A drop-down side gate hangs on two hinges below its lower edge, and this part is the gate's half of each. Taking the hinge axis as datum, the pin is 10 mm in diameter with a 10 mm long shoulder, and the underside of the gate's 1.5 mm bottom flange lies 62 mm above, reaching from 32 mm inboard to 39 mm outboard. The gate swings outward through 90 degrees, its fixed lug and a frame member stand right beside the part, and crates can push it outward with 250 N a hinge; it lives in mud and rain, and 800 are made a year.

A flat plate in the plane of the swing is stiff against the outward push and slips past the lug beside it. I make it 5 mm thick in S235, which leaves half of the pin's shoulder as play for a gate that was welded, not machined.

The eye is 22 mm wide with rounded corners, so about 5.8 mm of steel remains beside the hole. Its bore is 10.3 mm, to turn freely with coating and dirt in it.

Above the eye the plate flares to 56 mm at the gate. The push bends it by 250 x 0.062 = 15.5 N m, which is little for the steel but a lot for a 1.5 mm flange. The long root spreads it along the weld. Laser cutting gives outline and hole in one pass, and the same flat piece serves all four hinges.

The model, in build123d:

```python
"""Gate strap. x points outward and z up; the hinge axis runs along y through GATE_PIVOT (x, z), not through the origin."""

from build123d import *

CUT = Mode.SUBTRACT
FLOOR_Z = 598
GATE_X = 432
GATE_LOW = FLOOR_Z + 4
GATE_PIVOT = (464, 540)
HINGE_T = 5


def outline(points):
    """A closed sketch through the points; a third number rounds that corner."""
    with BuildSketch() as sketch:
        turn = sum(a[0] * b[1] - a[1] * b[0] for a, b in zip(points, [*points[1:], points[0]]))
        Polygon(*[p[:2] for p in (points if turn > 0 else points[::-1])], align=None)
        for p in points:
            if len(p) > 2 and p[2]:
                fillet(sketch.vertices().sort_by_distance((p[0], p[1], 0))[0], p[2])
    return sketch.sketch


def plate(plane, points, thickness, *holes):
    """A flat plate through the points; holes are pairs of a diameter and its places."""
    with BuildPart() as part:
        with BuildSketch(plane):
            add(outline(points))
            for diameter, places in holes:
                with Locations(*places):
                    Circle(diameter / 2, mode=CUT)
        extrude(amount=thickness)
    return part.part


x, z = GATE_PIVOT

result = plate(Plane.XZ, [(GATE_X + 6, GATE_LOW), (x - 11, z + 14, 10), (x - 11, z - 11, 10), (x + 11, z - 11, 10), (x + 11, z + 14, 10), (x + 30, GATE_LOW)], HINGE_T, (10.3, [GATE_PIVOT]))
```
